- Lies between the end of a universal joint's journal and the floor of its bearing cup, and takes the end thrust.
- Datum: the cup's floor, positive toward the journal.
- Cup: hardened steel, 48.05 mm bore, 0.5 mm corner radius at the floor.
- Journal: hardened steel, 42 mm, its end 1.5 mm from the floor. The end has a 14 mm grease opening and a 4 mm slot across it. Wanted play: 0.05 mm.
- A ring of 3 mm needles surrounds the journal, and this part is also their outer stop.
- Thrust: 2 kN in road shocks. The journal rocks 16 degrees each way, in grease.
- 400,000 a year.

Steel on steel would need steady grease here, so I choose acetal, which runs well when lubrication is poor. The journal's end offers about 1,050 mm² outside its opening and slot, so 2 kN is only 2 MPa.

The washer is 1.45 mm thick, which leaves the 0.05 mm of play. At 47.65 mm across it nearly fills the cup, so its rim also covers the needles' ends. The edge toward the cup's floor is chamfered by 0.5 mm, to stay out of the corner radius. A 12 mm hole lies over the grease opening.

Injection moulding suits the number and the even wall. The gate would leave a stub on the rim that could jam against the cup, so I cut a flat there, 1 mm inside the cup's bore, and gate on it.

The model, in OpenSCAD:

```openscad
// Thrust washer.
//
// Z = 0 is the face toward the journal; +Z points to the cup's floor, which lies at Z = WASHER_T.

$fn = 96;

JOURNAL_D = 42;
NEEDLE_D = 3;
RACE_D = JOURNAL_D + 2 * NEEDLE_D + 0.05;
WASHER_T = 1.45;
WASHER_HOLE = 12;
GATE_FLAT = RACE_D / 2 - 1;  // a flat on the washer's rim keeps the gate's vestige off the cup
CHAMFER = 0.5;

r = RACE_D / 2 - 0.2;

module washer() {
    rotate_extrude($fn = 192)
        polygon([
            [WASHER_HOLE / 2, 0],
            [r, 0],
            [r, WASHER_T - CHAMFER],
            [r - CHAMFER, WASHER_T],
            [WASHER_HOLE / 2, WASHER_T]
        ]);
}

module gate() {
    translate([GATE_FLAT, -r, -2 * WASHER_T])
        cube([r, 2 * r, 4 * WASHER_T]);
}

difference() {
    washer();
    gate();
}
```
